Three motor leads drop from an open, rain-washed motor through a slot into the closed housing of its electronics. Something must shut the slot round them.

- The slot has round ends and measures 12.6 x 5.4 mm overall. It goes through a metal wall 6 mm thick. Its centre is the datum.
- The leads are 2.9 mm in diameter over their soft insulation. They lie on the slot's long axis at -3.6, 0 and +3.6 mm.
- The motor's foot covers the wall's upper face, so nothing may stand above that, save inside the foot's own slot, which is of the same size and lies right over this one.
- The seal must stay in place by itself while the motor is lowered on and its leads are threaded through.
- The windings run hot; the air outside goes from -20 to 45 °C.
- Yearly need: 8,000.

A soft plug that is too large for its slot seals and holds itself. Silicone stays soft in frost and stands the heat of the windings. With three close holes and thin webs, it is compression moulded.

The outline is 13.0 x 5.8 mm, 0.4 mm over the slot each way. The holes are 2.6 mm for leads of 2.9. Beside a lead there is 1.6 mm of silicone in a space of 1.25, a squeeze of about a fifth. The webs between the holes are 1.0 mm and close to 0.7.

It is 3 mm thick, half of the wall's depth. Set flush with the upper face, it leaves the motor's foot to bear on metal. Silicone keeps its volume, so round the leads it swells to about 3.7 mm thick; what rises above the face has room in the foot's slot. Top and bottom are alike, so it can't be fitted upside down.

The model, in build123d:

```python
"""Lead seal. Shuts the slot under the open motor; its walls are squeezed by a fifth.

The origin lies on the motor's axis, level with the seal's lower face. The slot's centre is at x = 15.3, and its long axis runs along y.
"""

from build123d import *

LEAD_SEAL_T = 3
LEAD_X = 15.3
LEAD_SLOT = (12.6, 5.4)
LEAD_PITCH = 3.6
LEAD_D = 2.9
LEADS = [(LEAD_X, k * LEAD_PITCH) for k in (-1, 0, 1)]
CUT = Mode.SUBTRACT
UP = (Align.CENTER, Align.CENTER, Align.MIN)


def bosses(d, z0, z1, at=((0, 0),), plane=Plane.XY, mode=Mode.ADD):
    with Locations(*[plane.location * Pos(x, y, z0) for x, y in at]):
        Cylinder(d / 2, z1 - z0, align=UP, mode=mode)


def holes(d, z0, z1, at=((0, 0),), plane=Plane.XY):
    bosses(d, z0, z1, at, plane, CUT)


def lead_slot(over=0):
    with BuildSketch() as sketch:
        with Locations((LEAD_X, 0)):
            SlotOverall(LEAD_SLOT[0] + over, LEAD_SLOT[1] + over, rotation=90)
    return sketch.sketch


with BuildPart() as part:
    extrude(lead_slot(0.4), LEAD_SEAL_T)
    holes(LEAD_D - 0.3, 0, LEAD_SEAL_T, LEADS)

result = part.part
```
